Design the lid panel for a small deck hatch on a harbour boat. It keeps rain and spray off the electronics below and is opened by hand.

Datum: middle of the opening, x outboard, heights from the lid's underside. The deck opening is 226 mm in x by 201 mm. A sponge gasket 10 mm wide surrounds it, 248 × 223 mm outside, and pushes up at 20 kPa. A bonded hinge leaf, 180 mm long, lies under the inboard edge from x = −136 to −125, its pin at x = −138.5 and 3 mm up. One quarter-turn latch sits at x = 99 on the middle line, with a 20 mm body and a 28 mm flange 3 mm thick. Three stiffening ribs will be bonded underneath.

When shut, the boat's canopy passes 11.8 mm above the underside, so nothing may stick up. Full sun, salt water. 80 per year.

The canopy's edge allows 11.8 mm, so this is a flat panel with everything flush. I rout it from 6 mm ASA sheet, which stands the sun and needs no tool of its own at 80 a year.

The panel is 270 × 245 mm with 22 mm corners. That covers the gasket with 11 mm to spare all round, and on the inboard side this margin is the strip that takes the hinge leaf. The edge stops 3.5 mm short of the pin.

The latch drops into a 20 mm hole with a 28 mm counterbore 3 mm deep, so its flange ends level with the top and 3 mm of sheet stays beneath it.

The gasket pushes with about 900 × 10 mm × 0.02 MPa = 180 N, shared by hinge and latch. The bonded ribs keep the free edges from bowing. The top edge is rounded by 3 mm.

CAD program (CadQuery, mm):

```python
"""Small lid."""

import cadquery as cq

SMALL_AT, SMALL_LID = (25, 222), (270, 245, 22)
LID_T = 6
LID_EDGE = 3
LOCK_U = 124
LOCK = (28, 20, 30)
CUP_FLANGE = 3

SMALL_CUPS = [(LOCK_U - SMALL_AT[0], 0)]
size = SMALL_LID
cups = SMALL_CUPS
latch = LOCK

lid = (
    cq.Workplane("XY")
    .rect(size[0], size[1])
    .extrude(LID_T)
    .edges("|Z")
    .fillet(size[2])
    .faces(">Z")
    .edges()
    .fillet(LID_EDGE)
    .faces(">Z")
    .workplane(origin=(0, 0, LID_T))
    .pushPoints(cups)
    .cboreHole(latch[1], latch[0], CUP_FLANGE)
)

result = lid
```
